The main circuit board, a contactor and two fuse holders of a mobile robot sit on this carrier, which must lift out as a unit through a hatch. From a datum on the robot's midline, y rearward, the hatch spans x ±130 and y −200 to 130 mm. Four rubber mounts with M4 threads stand below at x ±108, y −90 and 110. They sit on two motor brackets, each of which can shift 6 mm lengthwise. The board needs six M3 standoffs at x −87 and 43, y −90, 5 and 100. The contactor's M4 screws are at x 88, y −37 and 27, the fuse holders' at x 62, y −71 and 61. All of it weighs under 1 kg and is shaken by rough ground. Build 40 a year.

The load is light and rests on rubber, so a flat sheet is enough: 2 mm 5052, laser-cut, without folds. At 240 × 250 mm with 8 mm corners it covers every fixing point and still passes the 260 × 330 mm hatch.

The two brackets below move separately when their chains are tensioned. So the four mounting holes are slots along y, 4.5 mm wide with 6 mm between end centres, and the tray can stay in place during an adjustment. The two M4 screws above a bracket must be loosened before it is moved and tightened afterwards, or the shift would stay in the rubber mounts as shear.

Two millimetres is too thin for dependable M4 threads. The four holes under contactor and fuse holders are therefore 5.4 mm, for clinch nuts, and the board's six are 4.2 mm, for pressed-in standoffs. Everything can then be screwed on from above, with one hand in the hull.

The part in CadQuery (millimetres):

```python
"""Electronics tray."""

import math

import cadquery as cq

SIDES = (-1, 1)
CLEAR = {3: 3.4, 4: 4.5, 5: 5.5, 6: 6.6, 8: 9, 10: 11}
CLINCH_HOLE = {4: 5.4, 5: 6.4, 6: 8.7, 8: 10.5}
TAKE_UP = 6  # the travel of a motor bracket
TRAY, TRAY_Y = (240, 250, 2), -295
TRAY_MOUNTS = [(s * 108, y) for s in SIDES for y in (-385, -185)]
MAIN_BOARD_AT = (-22, -290)
BOARD_HOLES = [(s * 65, y) for s in SIDES for y in (-95, 0, 95)]
CONTACTOR_AT = (88, -300)
CONTACTOR_SCREWS = 64
CONTACTOR_STUDS = 28
BRANCH_FUSE_SCREW = 58


def branch_fuse_nut(s):
    """Under the foot of a branch fuse, which starts below a stud of the contactor."""
    reach = BRANCH_FUSE_SCREW / math.hypot(1, 2)
    return (CONTACTOR_AT[0] - reach, CONTACTOR_AT[1] + s * (CONTACTOR_STUDS / 2 + 2 * reach))


def tray_nuts():
    """Under the feet of the contactor and of the branch fuses."""
    return [(CONTACTOR_AT[0], CONTACTOR_AT[1] + s * CONTACTOR_SCREWS / 2) for s in SIDES] + [branch_fuse_nut(s) for s in SIDES]


tray = (
    cq.Workplane("XY")
    .box(*TRAY, centered=(True, True, False))
    .edges("|Z")
    .fillet(8)
    .faces(">Z")
    .workplane(origin=(0, -TRAY_Y, 0))
    # the mounts move with the motor brackets
    .pushPoints(TRAY_MOUNTS)
    .slot2D(TAKE_UP + CLEAR[4], CLEAR[4], 90)
    .cutThruAll()
    .faces(">Z")
    .workplane(origin=(0, -TRAY_Y, 0))
    .pushPoints([(MAIN_BOARD_AT[0] + x, MAIN_BOARD_AT[1] + y) for x, y in BOARD_HOLES])
    .hole(4.2)
    .faces(">Z")
    .workplane(origin=(0, -TRAY_Y, 0))
    .pushPoints(tray_nuts())
    .hole(CLINCH_HOLE[4])
)

result = tray
```
